Slag from the front hopper of a laser cutter falls into a cart. We need a cover that closes the space around the cart, guides it in and stops it in the right place.

Datum: the hopper's centre, y toward the front, z from the floor. The hopper's foot is an opening of 1,042 mm in x by 312 mm in y, with its edges at z = 125. The cart is 1,250 by 500 mm with its rim at z = 113. Its wheels stand outside the short sides, and their tops are at z = 80. It rolls in from the front and must stop with its rear edge at y = -250.

A steel bulkhead crosses at y = 540 to 550 with its lower edge at z = 125. The bed ends at y = 637. Free room: x = ±850, back to y = -500. The cart is pushed home by hand with up to 300 N. Sparks and hot slag. Build rate: 300 a year.

Cover, guides and stop can be one folded pan. I use 3 mm S235, laser cut and bent, because hot slag touches it. It is 890 mm long and 1,266 mm wide and lies upside down at z = 125, welded to the hopper's foot and the bulkhead.

The mouth is 310 x 1,040 mm, 1 mm inside the hopper's edge all round, so the foot stands on metal and can be welded.

Flanges 35 mm deep hang down on three sides. They end at z = 90: 23 mm below the cart's rim, to hold sparks in, and 10 mm above the wheels. The side flanges leave the cart 5 mm of play on each side. The rear flange's inner face lies at y = -250 and is the stop.

The front side has no flange, so the cart can enter. The pan runs on to the bed's front and guides the cart from there.

So the hood alone does not close the front: between the cart's rim at z = 113 and the pan's underside at z = 122, a slot 9 mm high and 1,250 mm long lets sparks out toward whoever stands there. I therefore ask the cart's designer for a steel-wire strip brush along the cart's front rim, 1,250 mm long and standing 12 mm above it. That is 3 mm more than the slot, so the wires bend against the pan and close it. The pan's underside is flat from the mouth to the front edge, and the brush slides in under it with the cart. Without its brush, the cart must not be used.

CAD program (CadQuery, mm):

```python
"""Front cart hood, drawn upside down.

z = 0 is the plate's top face, 125 above the floor, and z points down; x points to the rear, with the hopper's centre at x = 192.
"""

import cadquery as cq

HEAVY_SHEET = 3
HOPPER_MOUTH = (1040, 310)
CART_LONG = 1250
CART_WIDE = 500
CART_GUIDE = 35
CART_PLAY = 5
CART_HOODS = (1630, 890)

BEND = 2 * HEAVY_SHEET  # outer radius; the inner radius is the sheet's thickness
EAR_FOOT = 3 * HEAVY_SHEET
CORNER_GAP = 0.2


def block(x0, x1, y0, y1, z0, z1):
    return cq.Workplane(origin=(x0, y0, z0)).box(x1 - x0, y1 - y0, z1 - z0, centered=False)


def flange_profile(plane, edge, high, t=HEAVY_SHEET):
    """Section of a flange folded up from the sheet, with its outer face at edge."""
    return (
        plane.moveTo(edge - BEND - t, 0)
        .hLineTo(edge - BEND)
        .tangentArcPoint((edge, BEND), relative=False)
        .vLineTo(high)
        .hLineTo(edge - t)
        .vLineTo(BEND)
        .tangentArcPoint((edge - BEND, t), relative=False)
        .hLineTo(edge - BEND - t)
        .close()
    )


def cart_hood(long, along, across, mouth):
    """Closes a hopper's foot round its cart; the flanges guide the cart in, and the one at the end stops it."""
    t = HEAVY_SHEET
    x_edge = long / 2
    y_edge = across / 2 + CART_PLAY + t
    x_flat, y_flat = x_edge - BEND, y_edge - BEND
    x_ear, y_ear = x_edge - t - CORNER_GAP, y_edge - t - CORNER_GAP

    plate = block(-x_edge, x_flat, -y_flat, y_flat, 0, t)

    # the end flange stops the cart
    stop = (
        flange_profile(cq.Workplane("XZ"), x_edge, CART_GUIDE)
        .extrude(y_flat, both=True)
        .union(block(x_edge - t, x_edge, -y_ear, y_ear, EAR_FOOT, CART_GUIDE))
    )

    # the side flanges guide it in
    guide = (
        flange_profile(cq.Workplane("YZ", origin=(-x_edge, 0, 0)), y_edge, CART_GUIDE)
        .extrude(x_edge + x_flat)
        .union(block(-x_edge, x_ear, y_edge - t, y_edge, EAR_FOOT, CART_GUIDE))
    )

    opening = (
        cq.Workplane(origin=((long - along) / 2 - t, 0, 0))
        .box(*mouth, t, centered=(True, True, False))
        .edges("|Z")
        .fillet(5)
    )
    return plate.union(stop).union(guide).union(guide.mirror("XZ")).cut(opening)


result = cart_hood(CART_HOODS[1], CART_WIDE, CART_LONG, HOPPER_MOUTH[::-1])
```
